Lower shell of a computer housing on a medical cart, 60 a year. Datum: underside of its floor on the column's axis, y to the rear.

- It rests on a flat plate. The heads of four M8 screws, 14 mm across, stand at (±33, ±10). M5 screws clamp the floor at (±90, −138) and (±90, 165).
- A 35 mm post rises at (0, 206), and cables at (70, 70) in a 38 mm grommet.
- Worktop supports have seats with their undersides at z 19.6, at (±244, −138) and (±244, 165). M4 screws reach them from below.
- Cable hooks hang at (±204, −110) on two screws each.
- The lid closes over a rim at z 153, 558 mm wide.
- Two 80 mm fans blow rearwards at x ±110, z 63.
- A push button at the front and four sockets at the rear need 22 mm holes.
- The monitor's mains lead leaves through the rear wall at x 40, z 87, in a grommet that needs a 20 mm hole.
- It must resist flame and wiping. It carries no worktop load.

A shell over half a metre wide, at 60 a year and without structural load, calls for vacuum forming: one tool, and flame-retardant ABS sheet, drawn down to a mean wall of 3.1 mm. The tub has some 0.53 m² of surface, drawn from 0.26 m² within the rim, so the sheet thins to about half and must start about 6.3 mm thick. The sides have 3° of draft so that it leaves the tool.

The floor has two levels. The middle lies on the plate. The sides rise 16.5 mm, so that their upper face meets the worktop supports' seats and the M4 screws clamp the floor there without bending it.

A router trims the rim and cuts the openings. Holes of 16 mm clear the M8 heads, 36 mm the post and 44 mm the grommet. Behind each fan seven slots follow its circle. Air comes in through six slots, 130 x 6.35 mm, in the raised side floors. The button sits in a bay in the front wall.

CAD program (CadQuery, mm):

```python
"""Tub. x and y are the brief's, but z counts from the ground: the underside of the floor, the brief's datum, is at z = 792.53."""

import math
import cadquery as cq


def slope(angle):
    return math.tan(math.radians(angle))


def grid(us, vs):
    return [(u, v) for v in vs for u in us]


def both(size, middle=0):
    return middle - size, middle + size


def row(pitch, count, middle=0):
    return [middle + pitch * (k - (count - 1) / 2) for k in range(count)]


def mirrored(half):
    """A whole outline from its right half, which runs from the bottom to the top."""
    return [*half, *[(-u, *rest) for u, *rest in reversed(half) if u]]


CLEAR = {3: 3.4, 4: 4.5, 5: 5.5, 6: 6.6, 8: 9}  # clearance holes, ISO 273 medium
GROMMET_HOLE = 20
BUTTON_HOLE = 22.5
PLATE = 9.53
COLUMN_TOP = 783
PORTS = grid(both(33), both(10))
TUB_FLOOR, TUB_RIM, TUB_WALL, TUB_DRAFT = COLUMN_TOP + PLATE, 946, 3.1, 3
TUB_PLAN = mirrored([(0, -226, 2500), (279, -204, 24), (279, 250, 24)])  # at the rim
TUB_STEP = 8  # the lower corners stand back from the front
TUB_LOWER_PLAN = mirrored([(0, -226 + TUB_STEP, 2500), (276.5, -204 + TUB_STEP, 22), (276.5, 247, 22)])
TUB_LEDGE = mirrored([(84, TUB_FLOOR, 12), (107, 828, 16), (300, 848), (300, 1000)])  # underside of the front's apron
TUB_SIDE_FLOOR = 809
TUB_BOTTOM = mirrored([(174, TUB_FLOOR, 12), (188, TUB_SIDE_FLOOR, 12), (300, TUB_SIDE_FLOOR), (300, 1000)])
PC_BUTTON, PC_BUTTON_BAY = (-196, 856), 36
HOOKS = [(x, -110) for x in both(204)]
HOOK_SCREWS = (0, 22)
MONITOR_POST = (0, 206)
POST_CLEAR = 36
VIDEO_SOCKETS, USB_SOCKETS, REAR_GROMMET = grid((180, 214), [900]), grid((180, 214), [866]), (40, 880)  # in the rear wall
REAR_HOLES = [(VIDEO_SOCKETS + USB_SOCKETS, BUTTON_HOLE), ([REAR_GROMMET], GROMMET_HOLE)]
BEARER_Y = (-138, 165)
PILLAR_X = 244
PILLAR_PLAY = 6.6
PILLARS = grid(both(PILLAR_X), BEARER_Y)
TRAY_SCREW_X = 90
TRAY_SCREWS = grid(both(TRAY_SCREW_X), BEARER_Y)
FLOOR_GROMMET = (70, 70)
FLOOR_CLEAR = 44
PC_FANS = [(x, 856) for x in both(110)]
VENT_W = 6.35
REAR_VENTS = [(x + u, z, 2 * round(math.sqrt(40 ** 2 - u ** 2))) for x, z in PC_FANS for u in row(11, 7)]  # middle and length
FLOOR_VENTS = [(x, 20, 130) for side in both(228) for x in row(14, 3, side)]
PORT_CLEAR = 16
TUB_HOLES = [(PORTS, PORT_CLEAR), (TRAY_SCREWS, CLEAR[5]), ([FLOOR_GROMMET], FLOOR_CLEAR), ([MONITOR_POST], POST_CLEAR)]
TUB_SIDE_HOLES = [(PILLARS, PILLAR_PLAY), ([(x + math.copysign(u, x), y) for x, y in HOOKS for u in HOOK_SCREWS], 3.9)]


def shifted(corners, by):
    """Corners (u, v) or (u, v, radius), moved to the left of their run; the arcs keep their centres."""
    points, out = [cq.Vector(c[0], c[1]) for c in corners], []
    for k, here in enumerate(points):
        come, go = (here - points[k - 1]).normalized(), (points[(k + 1) % len(points)] - here).normalized()
        spot = here + cq.Vector(0, 0, by).cross(come + go) * (1 / (1 + come.dot(go)))
        radius = corners[k][2] - by * math.copysign(1, come.cross(go).z) if corners[k][2:] and corners[k][2] else 0
        out.append((spot.x, spot.y, max(radius, 0)))
    return out


def outline(workplane, corners, inset=0):
    """A closed wire through corners (u, v) or (u, v, radius) that run counter-clockwise, drawn in by inset."""
    corners = shifted(corners, inset)
    points = [cq.Vector(u, v) for u, v, _ in corners]
    for k, here in enumerate(points):
        back, on, radius = (points[k - 1] - here).normalized(), (points[(k + 1) % len(points)] - here).normalized(), corners[k][2]
        half = math.acos(max(-1, back.dot(on))) / 2
        reach = radius / math.tan(half)
        start, end = here + back * reach, here + on * reach
        workplane = workplane.lineTo(start.x, start.y) if k else workplane.moveTo(start.x, start.y)
        if radius:
            middle = here + (back + on).normalized() * (radius * (1 / math.sin(half) - 1))
            workplane = workplane.threePointArc((middle.x, middle.y), (end.x, end.y))
    return workplane.close()


def tub_tier(plan, bottom, edge, inset):
    """A drafted body under the rim, cut off below by a profile seen from the front."""
    profile = outline(cq.Workplane("XZ", origin=(0, 300, 0)), bottom, inset).extrude(600)
    return (
        outline(cq.Workplane("XY", origin=(0, 0, TUB_RIM)), plan, inset)
        .extrude(-(TUB_RIM - TUB_FLOOR + 5), taper=TUB_DRAFT)
        .intersect(profile)
        .faces()
        .filter(lambda f: f.normalAt().z < -0.3)
        .edges()
        .filter(lambda e: abs(e.tangentAt(0.5).y) < 0.999 or abs(e.Center().x) > 250)
        .fillet(edge - inset)
    )


def tub_body(inset=0):
    """The tub as a solid; with inset, the room in it."""
    half = PC_BUTTON_BAY / 2
    arch = mirrored([(half, -45), (half, half, half - 1)])
    bay = cq.Solid.makeLoft(
        [
            outline(cq.Workplane(button_bay()).workplane(offset=out - inset), arch, -out - inset * slope(22.5)).val()
            for out in (-1, 15)
        ],
        True,
    )
    return (
        tub_tier(TUB_PLAN, TUB_LEDGE, 6, inset)
        .cut(cq.Workplane(obj=bay))
        .union(tub_tier(TUB_LOWER_PLAN, TUB_BOTTOM, 9, inset))
    )


def button_bay():
    """The lower tier's front, where the computer's button sits."""
    (_, front, _), (side, corner, _), (x, z) = *TUB_LOWER_PLAN[:2], PC_BUTTON
    sweep = (corner - front) / side
    return cq.Plane(
        origin=(x, front - x * sweep + (TUB_RIM - z) * slope(TUB_DRAFT), z),
        xDir=(1, -sweep, 0),
        normal=(-sweep, -1, -slope(TUB_DRAFT)),
    )


tub = tub_body().cut(tub_body(TUB_WALL))
tub = tub.cut(cq.Workplane(button_bay()).workplane(offset=1).circle(BUTTON_HOLE / 2).extrude(-2 * TUB_WALL))

for spots, d in TUB_HOLES:
    tub = tub.cut(cq.Workplane("XY", origin=(0, 0, TUB_FLOOR)).pushPoints(spots).circle(d / 2).extrude(TUB_WALL))
for spots, d in TUB_SIDE_HOLES:
    tub = tub.cut(cq.Workplane("XY", origin=(0, 0, TUB_SIDE_FLOOR)).pushPoints(spots).circle(d / 2).extrude(TUB_WALL))
for spots, d in REAR_HOLES:
    tub = tub.cut(cq.Workplane("XZ", origin=(0, TUB_PLAN[2][1], 0)).pushPoints(spots).circle(d / 2).extrude(4 * TUB_WALL))

for slots, vents in (
    (cq.Workplane("XZ", origin=(0, 254, 0)), REAR_VENTS),
    (cq.Workplane("XY", origin=(0, 0, TUB_SIDE_FLOOR - 10)), FLOOR_VENTS),
):
    for u, v, long in vents:
        slots = slots.pushPoints([(u, v)]).slot2D(long, VENT_W, 90)
    tub = tub.cut(slots.extrude(20))

result = tub
```
